A servo moves a control flap through a rod, and we need that rod: two per plane, 10,000 a year.

Take the hole in the servo's arm as datum. The hole is 1.8 mm wide and the plastic arm 1.5 mm thick. The horn's pin lies 115 mm behind it. The rod's line runs 2.8 mm to one side of the arm's middle plane. At the horn end sits a clevis with an M1.6 thread; the rod's end should lie 13 mm short of the pin, with 7 mm of thread engaged. The flap's neutral position is set by turning the clevis.

The rod pushes as well as pulls, up to 15 N when the servo stalls. The arm swings, so the rod must turn freely in its hole but never drop out. It hangs in the open under the wing, in wet grass at times.

Wet grass and an M1.6 thread point to stainless wire of 1.6 mm, type 304. It needs only threading and two bends.

Pushing is the hard case. Between arm and pin the rod with its clevis is 115 mm long, and π² × 193,000 × 0.32 / 115² gives a buckling load of 46 N, three times the stall force.

At the arm I bend a Z. The wire steps 5.6 mm sideways through the hole, then runs on for another 6 mm, so it can't fall out and needs no clip. Bends of 1.7 mm radius leave 2.2 mm of straight wire for the 1.5 mm arm to turn on. The sideways step is centred on the arm, 2.8 mm off the rod's line, which adds about 105 MPa of bending at stall.

From its end at the clevis to the Z's sideways step the rod measures 102 mm. That end has 12 mm of thread, 5 mm more than the clevis grips, for adjustment.

The model, in build123d:

```python
"""Pushrod. Its origin is where the rod's line meets the axis of the arm's hole, 2.8 mm from the arm's middle plane; the clevis end points to -x.

SERVO_X, HORN_X and the other places run from the plane's nose tip (x forward), its centre plane (y left) and the wings' flat underside (z up).
"""

import math
from build123d import *

JOINT_Y = 150
ROOT_TRAIL = -474
TRAIL_SWEEP = 16.5
ELEVON_CHORD = 56
HINGE_Z = 10.5
ROD_Y = 291
ROD_D = 1.6
ROD_R = 1.7
ROD_JOG = 5.6
ROD_TOE = 6
HORN_X = -478
HORN_Z = 2
HORN_HOLES = [(10, -16), (8.5, -12.5), (7, -9)]  # the pin runs in the first
CLEVIS_L = 20
CLEVIS_GRIP = 7
SERVO_X = -353
SERVO_W = 12.2
ARM_R = 13
HINGE = Plane(origin=(ROOT_TRAIL + ELEVON_CHORD, JOINT_Y, HINGE_Z)).rotated((0, 0, TRAIL_SWEEP))  # y runs out along the left hinge


def arm_hole(angle):
    """Where the left rod's line passes the servo arm, which is turned aft by the angle."""
    a = math.radians(angle)
    return Vector(SERVO_X - ARM_R * math.sin(a), ROD_Y, SERVO_W / 2 - ARM_R * math.cos(a))


def raised(angle, side=1):
    """Turns an elevon up about its hinge."""
    origin, way = Vector(HINGE.origin.X, side * HINGE.origin.Y, HINGE.origin.Z), Vector(side * HINGE.y_dir.X, HINGE.y_dir.Y, 0)
    return Pos(origin) * Location((0, 0, 0), way, angle) * Pos(-origin)


def horn_hole(angle):
    return (raised(angle) * Pos(HORN_X + HORN_HOLES[0][0], ROD_Y, HORN_Z + HORN_HOLES[0][1])).position


LINK_L = (arm_hole(0) - horn_hole(0)).length
ROD_L = round(LINK_L - CLEVIS_L + CLEVIS_GRIP)

with BuildPart() as rod:
    with BuildLine():
        FilletPolyline((-ROD_L, 0), (0, 0), (0, ROD_JOG), (ROD_TOE, ROD_JOG), radius=ROD_R)  # Z-bend
    with BuildSketch(Plane.YZ.offset(-ROD_L)):
        Circle(ROD_D / 2)
    sweep()

result = rod.part
```
